A limit switch at the rear of a rail cart has to hang low enough to meet a floor cam. Design what holds it.

Datum: rail head and centre line, seen from behind the cart. The switch's back is 100 wide and 90 high, centred 470 left and 78 up, in an upright plane 12 mm behind the rear face of a cross beam. Its two M6 screws sit 35 left and 15 below that centre, and 35 right and 28 above. The beam is a 20 mm steel web from 490 to 610 high. Nothing else is within reach.

The cam pushes the switch's lever along the track, up to 100 N at about 30 above the rail; the lever trips after some 19 mm. Stay 30 mm above the rail. Indoors, 30 a year.

The gap between the beam's face and the switch's back is 12 mm, so a plain 12 mm flat bar fills it and needs no bends. It is sawn from 110 mm wide S235 bar, 5 mm wider than the switch on each side, and welded to the web.

At 540 mm long it reaches from 40 to 580 above the rail. That laps 90 mm onto the beam and keeps 40 mm off the rail.

The cam's push bends it about its thin axis: 100 N × 460 mm / 2,640 mm³ = 17 MPa. It gives by about 1 mm at the lever, little against the 19 mm that trips the switch.

Two tapped M6 holes take the switch directly. In 12 mm of steel they need no nuts behind, where the space under the beam is hard to reach once the cart stands on its wheels.

The part in build123d (millimetres):

```python
"""Switch hanger, drawn lying flat: X points up, Y to the left as seen from behind the cart, Z to the rear.

The origin is the middle of the face that lies on the beam, 470 left of the centre line and 310 above the rail head.
"""

from build123d import *

rib_t = 12
switch_screws = [(-35, -15), (35, 28)]
hanger_size = (540, 110)
hanger_shift = 232


def drilled_plate(shape, t, *holes):
    """A sketch extruded by t, with through holes: (diameter, places) for each size."""
    with BuildPart() as part:
        extrude(shape, t)
        for d, places in holes:
            with Locations(*places):
                Hole(d / 2)
    return part.part


def oblong(x, y, radius=0):
    with BuildSketch() as sketch:
        RectangleRounded(x, y, radius) if radius else Rectangle(x, y)
    return sketch.sketch


hanger_holes = [(y - hanger_shift, -x) for x, y in switch_screws]

result = drilled_plate(oblong(*hanger_size), rib_t, (6, hanger_holes))
```
